A tape feed roller has a polyurethane tyre moulded onto a core, which is fixed on an overhung shaft. The core is wanted here. Positions start at the shaft's collar, against which the core sits.

- Shaft: 11.97 mm across, 119.5 mm long, with a flat 5.5 mm from the axis at 1 to 8 mm. Its end has an M6 thread.
- An 18 x 1.6 mm washer and an M6 button-head screw, head 3.3 mm high, draw the core against the collar. They must not stand out of the front end, which faces the operator.
- Tyre: 60 mm outside, 11 mm thick, from 8.5 to 125.5 mm.
- The rated torque is 1.3 N m, with a start and a stop for every pocket. Two wheels press on the tyre with 20 N each, at 50 and 120 mm.
- The tyre must run true, and the roller must come off the shaft for replacement.
- Quantity: 150 a year.

The roller starts and stops at every pocket, so the core is aluminium: about 0.34 kg, where steel would weigh nearly 1 kg. It is turned. The bore is drilled and reamed first, and the outside that carries the tyre is then turned on a mandrel in that bore: a reamer follows the drilled hole, which wanders over a length of ten diameters.

It is 38 mm across, as the tyre's thickness asks, and 126 mm long. That leaves 8.5 mm bare at the collar end, where an M4 set screw goes in at 4.5 mm without piercing the rubber and meets the shaft's flat. If it alone took the drive, it would see 1.3 N m / 5.5 mm = 236 N.

The front end has a recess 26 mm across and 6 mm deep. Washer and screw head need 4.9 mm, so they lie below the end face. The recess leaves 120 mm of bore on a 119.5 mm shaft, and the washer therefore bears on the core before it can touch the shaft.

The bore is chamfered by 0.4 mm at the collar end, to start it on the shaft.

The part in CadQuery (millimetres):

```python
"""Roller core."""

import cadquery as cq

LEAD_IN = 0.4
ROLLER_L = 117
CORE_D = 38
CORE_L = 126
CORE_BORE = 12
CORE_RECESS = 6

core = (
    cq.Workplane("XY")
    .circle(CORE_D / 2)
    .circle(CORE_BORE / 2)
    .extrude(CORE_L)
    .edges("%CIRCLE")
    .chamfer(LEAD_IN)
    .faces(">Z")
    .workplane(origin=(0, 0, CORE_L))
    .hole(26, CORE_RECESS)
)

pin_hole = (
    cq.Workplane("YZ", origin=(0, 0, (CORE_L - ROLLER_L) / 2))
    .circle(4 / 2)
    .extrude(CORE_D / 2)
)

result = core.cut(pin_hole)
```
